A swinging beam on a painting station needs a fixed stop at each end of its travel, 400 a year in all. Each stop stands on a 12 mm steel plate and holds a polyurethane buffer, 25 mm across and 30 long, with an M8 x 10 stud. The buffer's axis lies 15 mm above the plate, along the tangent at 139 mm radius, and its seat is 30 mm from the radial line through its free end. A ring gear turns inside 122 mm radius, a guard stands at 166 mm, and a flange passes 30 mm above the plate. A runaway beam brings 60 J, with its motor still pushing at 4.3 kN; take 20 kN along the buffer.

The stop has to pass 20 kN into the plate at a height of only 15 mm, so a solid block does it. I saw it from S235 flat bar, which welds straight to the steel plate, bevel its lower edges, and tap it in a jig.

The block is 30 mm wide, 25 deep along the push and 28 high. That leaves 2 mm under the passing flange. Its inner face clears the gear by over 5 mm and its outer corner clears the guard by about 2.5 mm.

The push tries to tip it: 20 kN × 15 mm = 300 N m on a foot of 30 × 25²/6 = 3,125 mm³, or 96 N/mm². The weld runs round that foot. A fillet on square edges would have no room: the buffer's underside is only 2.5 mm above the plate and the guard 2.5 mm from the outer corner, but a fillet of 3 mm throat has legs of 4.2 mm. So the block's four lower edges have a 6 mm bevel at 45 degrees, to be filled with weld and ground flush. Counting 4 mm of that as sound, the weld is a ring of 30 × 25 outside and 22 × 17 inside, with a modulus of 2,400 mm³. It carries 125 N/mm² in bending and 53 in shear, or 155 together, against a yield of 235.

The M8 thread goes right through the 25 mm. The 10 mm stud can't bottom, and the tap has a free way out. The buffer's full face then seats on the block and, over its lowest 3.5 mm, on the flush weld.

The model, in CadQuery:

```python
"""Stop block. The middle of the buffer's seat is the origin, and y is up."""

import cadquery as cq

SWING_BUFFER = (30, 8, 10)
STOP_BLOCK_W = 30
STOP_BLOCK_T = 25
STOP_BLOCK_H = 28
STOP_BLOCK_BEVEL = 6  # round the foot, at 45 degrees; filled with weld and ground flush
SWING_BUFFER_Z = 15

stop = (
    cq.Workplane("XY")
    .center(0, STOP_BLOCK_H / 2 - SWING_BUFFER_Z)
    .rect(STOP_BLOCK_W, STOP_BLOCK_H)
    .extrude(-STOP_BLOCK_T)
    .faces("<Y")
    .edges()
    .chamfer(STOP_BLOCK_BEVEL)
    .faces(">Z")
    .workplane(origin=(0, 0, 0))
    .hole(SWING_BUFFER[1])
)

result = stop
```
